A toy vehicle built from 8 mm bricks has two side members, 24 mm apart, that carry its motor unit, wheels and gears; we need 60,000 a year. Each is 14 studs long, one stud wide and 9.6 mm high, presses onto studs 4.88 mm across and 1.7 mm high, and offers the same studs on top. Measured from the front end of the stud grid, a 4.8 mm cross axle turns at 96 mm at up to 300 rpm, 5.8 mm above the underside, and loads the member with up to 8 N; a 4.8 mm pin with a head 6.0 mm across and 0.8 mm thick crosses at 8 mm and must lie flush, and children should be able to put axles between any other two studs too.

The member has to be a brick and a bearing at once. ABS, injection moulded, holds the stud fit and springs back after each build; two slides form the cross holes.

It is 111.8 × 7.8 mm, 0.2 mm under the grid, so that neighbours do not jam. Walls of 1.5 mm leave 4.8 mm between them, and 3.2 mm pins under the holes leave 4.8 mm along the beam, so each 4.88 mm stud is gripped on four sides.

Thirteen 5.0 mm holes lie between the studs, each counterbored 6.2 × 0.8 mm on both faces to sink a pin's head. Inside, a rib 6.9 mm wide surrounds each hole, so the axle bears on 6.2 mm of length and not just on two thin walls: 8 N / (1.85 × 6.2 mm) = 0.7 MPa on one arm. The ribs end 2.35 mm above the underside, clear of the studs below. The studs on top are hollow, which keeps them from sinking as they cool.

CAD program (CadQuery, mm):

```python
"""Beam. The origin is at the middle of its underside, y runs to the rear; the front end of the stud grid is at y = -56."""

import math
import cadquery as cq

PITCH = 8
PLAY = 0.2  # between neighbouring bricks
PLATE_H = 3.2
BRICK_H = 3 * PLATE_H
WALL = 1.5
ROOF = 1.1
STUD_D, STUD_H, STUD_EDGE = 4.88, 1.7, 0.3  # studs and sockets are held to 0.02, as bricks are
STUD_BORE = 3.0
SOCKET_H = PLATE_H - ROOF
SOCKET_PIN_D = 3.2
EDGE = 0.1
DRAFT = 0.6  # on walls that slide out of a mould
HOLE_D, HOLE_Z = 5.0, 5.8
COUNTERBORE_D, COUNTERBORE_H = 6.2, 0.8
HOLE_RIB_W = 6.9  # round each hole inside a beam
BEAM_STUDS = 14


def span(studs):
    return studs * PITCH - PLAY


def lean(height, draft=DRAFT):
    """How far a drafted wall leans in over a height."""
    return height * math.tan(math.radians(draft))


def flared(width, height):
    """Draws a wall or a slot that stands on y = 0 with that width, and widens upward by the draft."""
    bottom, top = width / 2, width / 2 + lean(height)
    return [(-bottom, 0), (bottom, 0), (top, height), (-top, height)]


stud = (
    cq.Workplane("XY")
    .circle(STUD_D / 2)
    .extrude(STUD_H)
    .faces(">Z")
    .edges()
    .fillet(STUD_EDGE)
    .cut(cq.Workplane("XY").circle(STUD_BORE / 2).extrude(STUD_H))
)

studs = BEAM_STUDS

length, width = span(studs), span(1)
holes = [((k - studs / 2) * PITCH, HOLE_Z) for k in range(1, studs)]

rib = (
    cq.Workplane("YZ", origin=(0, 0, HOLE_Z))
    .circle(HOLE_RIB_W / 2)
    .extrude(width / 2, both=True)
    .union(
        cq.Workplane("YZ", origin=(0, 0, HOLE_Z))
        .polyline(flared(HOLE_RIB_W, HOLE_Z))
        .close()
        .extrude(width / 2, both=True)
    )
    .union(cq.Workplane("XY").circle(SOCKET_PIN_D / 2).extrude(HOLE_Z))
)
room = (
    cq.Workplane("XY")
    .workplane(offset=SOCKET_H)
    .rect(width - 2 * WALL, length - 2 * WALL)
    .extrude(BRICK_H - ROOF - SOCKET_H, taper=DRAFT)
    .union(cq.Workplane("XY").rect(width - 2 * WALL, length - 2 * WALL).extrude(SOCKET_H))
    .cut(
        cq.Workplane("XY")
        .rarray(PITCH, PITCH, 1, studs - 1)
        .eachpoint(lambda loc: rib.val().moved(loc))
    )
)

top = length / 2 - lean(BRICK_H)
part = (
    cq.Workplane("YZ")
    .polyline([(-length / 2, 0), (length / 2, 0), (top, BRICK_H), (-top, BRICK_H)])
    .close()
    .extrude(width / 2, both=True)
    .edges("not <Z")
    .chamfer(EDGE)
    .cut(room)
    .cut(cq.Workplane("YZ").pushPoints(holes).circle(HOLE_D / 2).extrude(width / 2, both=True))
)
for x in (width / 2 - COUNTERBORE_H, -width / 2):
    part = part.cut(
        cq.Workplane("YZ", origin=(x, 0, 0))
        .pushPoints(holes)
        .circle(COUNTERBORE_D / 2)
        .extrude(COUNTERBORE_H)
    )
part = part.union(
    cq.Workplane("XY", origin=(0, 0, BRICK_H))
    .rarray(PITCH, PITCH, 1, studs)
    .eachpoint(lambda loc: stud.val().moved(loc))
)

result = part
```
